We need 100,000 rods a year to carry the force of a small air cylinder's piston out to the load. Measured from the tip, the load and its nuts use 15 mm of M4 x 0.7 thread. As shipped, the two nuts, each 3 mm thick, are parked at 11 to 17 mm. With the rod in, a plain 4 mm aluminium guide covers 20 to 29.6 mm and a 4 x 7 x 2 mm U-cup seal sits just behind it; the rod travels 20.5 mm outward at up to 800 mm/s. Guide and seal can go on from the tail. The two-part piston starts at 66 mm. It has a 4 mm socket 2 mm deep, then a 3 mm bore (3.3 mm at its mouth) that ends at 78.9 mm in a 60° countersink 4 mm wide. Blows push it in with 270 N or pull it out with 360 N. No air may leak along it, and damp must not rust it.

304 resists damp and is ductile enough to form cold. At this volume both ends are extruded from wire and the thread is rolled, which saves turning the rod from bar. The shank is ground to 3.95 mm, which leaves 0.03 to 0.04 mm of play in the anodised guide.

Since guide and seal go on from the tail, the thread may be larger than the shank and never touches the seal. The 0.1 mm lead-in at the rear shoulder starts at 3.75 mm, still wider than the seal's free lips at 3.6 mm, so a cone over the seat must carry the seal onto the shank, with its lips trailing. The thread runs to 15.9 mm, then into a 3.1 mm relief.

At 68 mm a shoulder takes the push: 270 N on about 2.5 mm² is 108 MPa. The seat behind it is 3.03 mm, pressed into the 3 mm bore, which also shuts the leak path. The tail is riveted into the countersink and takes the pull. A 360 N blow gives 360/7.07 = 51 MPa in the seat, and 65 MPa on the rivet head's 5.5 mm².

The part in FreeCAD (millimetres):

```python
"""Piston rod. Origin at the tip; the tail as riveted into the magnet holder, the rear part of the piston."""

from math import radians, tan
import FreeCAD as App
import Part
from FreeCAD import Vector

STROKE = 20
TRAVEL = STROKE + 0.5  # the middle of the rated 20 +1/0
ROD_D = 4
SHOULDER_AT = 28
FRONT_BLOCK = 11.5
SPIGOT_LENGTH = 5
LEAD_IN = 0.3
ROD_PLAY = 0.05  # in the reamed guide; the anodising leaves 0.03 to 0.04
ROD_THREAD = 15
TIP_CHAMFER = 0.5
THREAD_OVERRUN = 0.9  # rolled past its rated length, so that the parked rear nut keeps about three turns
RELIEF_D, RELIEF_END = 3.1, 16.5  # under the nuts
SEAT_D = 3
SEAT_PRESS = 0.03  # also shuts the air's way along the rod
SHOULDER_LEAD = 0.1  # radial size of the lead-in on which guide and seal go onto the shank
ROD_SOCKET = 2  # the rod's shoulder lies this deep in the piston
RIVET_D, RIVET_ANGLE = 4, 60
END_LAND, LAND = 0.9, 0.8
SEAL_GROOVE = 2.2
MAGNET_LENGTH = 2
WASHER_FITTED = 0.8
WEAR_WIDTH = 1.4
WEAR_GROOVE = WEAR_WIDTH + 0.2
WEAR_LAND = 0.7
FRONT_BUMPER = 1
FRONT_JOINT_AT = SHOULDER_AT + FRONT_BLOCK
PISTON_AT = FRONT_JOINT_AT + SPIGOT_LENGTH + TRAVEL + FRONT_BUMPER
PISTON_HEAD = END_LAND + SEAL_GROOVE + LAND
PISTON_LENGTH = PISTON_HEAD + MAGNET_LENGTH + WASHER_FITTED
HOLDER_AT = PISTON_AT + PISTON_LENGTH
HOLDER_GROOVE_AT = WEAR_LAND + WEAR_GROOVE + LAND
HOLDER_LENGTH = HOLDER_GROOVE_AT + SEAL_GROOVE + END_LAND
ROD_LENGTH = HOLDER_AT + HOLDER_LENGTH
ROD_SHOULDER_AT = PISTON_AT + ROD_SOCKET
RIVET_DEPTH = (RIVET_D - SEAT_D) / 2 / tan(radians(RIVET_ANGLE / 2))
RELIEF_AT = ROD_THREAD + THREAD_OVERRUN + (ROD_D - RELIEF_D) / 2


def half_section(points):
    """A closed outline of (radius, z) points, to be revolved about Z."""
    corners = [Vector(r, 0, z) for r, z in points]
    return Part.Face(Part.makePolygon(corners + corners[:1]))


def rod_outline():
    """From the tip to the start of the piston seat. The shank is plain, as the rod seal goes on over its rear end."""
    r, shank = ROD_D / 2, (ROD_D - ROD_PLAY) / 2
    return [(r - TIP_CHAMFER, 0), (r, TIP_CHAMFER), (r, ROD_THREAD + THREAD_OVERRUN), (RELIEF_D / 2, RELIEF_AT), (RELIEF_D / 2, RELIEF_END),
            (shank, RELIEF_END + TIP_CHAMFER), (shank, ROD_SHOULDER_AT - LEAD_IN), (shank - SHOULDER_LEAD, ROD_SHOULDER_AT),
            ((SEAT_D + SEAT_PRESS) / 2, ROD_SHOULDER_AT)]


seat = (SEAT_D + SEAT_PRESS) / 2
section = half_section([(0, 0), *rod_outline(), (seat, ROD_LENGTH - RIVET_DEPTH), (RIVET_D / 2, ROD_LENGTH), (0, ROD_LENGTH)])
rod = Part.Solid(section.revolve(Vector(0, 0, 0), Vector(0, 0, 1), 360))

result = rod
Part.show(result)
```
